Our drawer pushes its front door open on the left side only. The door is hinged at its lower edge and twists a little, so its right side lags and would scrape on the metal corner of the drawer. Design a bumper that meets the painted door first.

It hangs under the drawer's plate, which is 6 mm thick and has an M4 thread right through. Taking that thread's axis and the plate's underside as datum, the plate's front edge is 11 mm ahead and the outside of the drawer's side wall 11 mm to the right. That wall ends level with the plate's front edge and hangs 2.5 mm below the plate. While it opens, the door leans away from the drawer at the top, so it is nearest low down. Contact should lie at least 5 mm below the plate. The door's hinge parts swing up to within 17 mm of it. Expect 5 N, sliding, in warm damp air. One per instrument, 300 a year.

A soft, slippery bumper spares the door's paint, so I turn it from acetal rod. Being round, it needs no alignment when it is screwed on.

The disc is 22 mm across. From the thread's axis it reaches 11 mm, exactly to the plate's front edge and to the side wall's outside. The wall's front corner itself, 15.6 mm from the axis, stands 4.6 mm beyond the rim, so it is the door's lean that keeps the paint off it. A neck 10 mm across holds the disc 6.5 mm below the plate. Because the leaning door is nearest low down, it meets the disc before the plate's edge. The rim's lower edge lies 9.5 mm below the plate and the wall's 2.5 mm, so at a lean of 10 degrees the door clears the wall by 7 x tan 10° = 1.2 mm. Over the 11 mm from the axis out to the corner, that lets the twisted door stand up to 6 degrees askew, seen from above. The disc is 4 mm thick, with its rim bevelled by 1 mm above and below so that the door slides over it.

Overall height is 10.5 mm. An M4 x 16 screw through the 4.5 mm bore then has 5.5 mm of thread in the plate. Its head ends about 13 mm below the plate, clear of the hinge parts.

The model, in build123d:

```python
"""Door pusher, as it hangs, z up. The origin is on the thread's axis at the disc's lower face, PUSHER_H below the plate's underside."""

import math
from build123d import *

PUSHER_R = 11
PUSHER_H = 10.5


def outline(*corners):
    """A closed sketch through corners (a, b), or (a, b, radius) where one is rounded."""
    with BuildSketch() as sketch:
        with BuildLine():
            ends = []
            for k, corner in enumerate(corners):
                here, before, after = (Vector(c[0], c[1]) for c in (corner, corners[k - 1], corners[(k + 1) % len(corners)]))
                radius = corner[2] if len(corner) > 2 else 0
                back, ahead = (before - here).normalized(), (after - here).normalized()
                half = math.acos(max(back.dot(ahead), -1)) / 2
                ends.append((here + back * radius / math.tan(half), here + ahead * radius / math.tan(half)))
                if radius:
                    ThreePointArc(ends[-1][0], here + (back + ahead).normalized() * radius * (1 / math.sin(half) - 1), ends[-1][1])
            for (_, start), (end, _) in zip(ends, ends[1:] + ends[:1]):
                if (end - start).length > 1e-6:
                    Line(start, end)
        make_face()
    return sketch.sketch


def turned(*profile):
    """Revolves a profile of (radius, z) about z."""
    revolve(Plane.XZ * outline(*profile), Axis.Z)


with BuildPart() as pusher:  # keeps a twisted door off the drawer's right corner
    turned((2.25, 0), (PUSHER_R - 1, 0), (PUSHER_R, 1), (PUSHER_R, 3), (PUSHER_R - 1, 4), (5, 4), (5, PUSHER_H), (2.25, PUSHER_H))

result = pusher.part
```
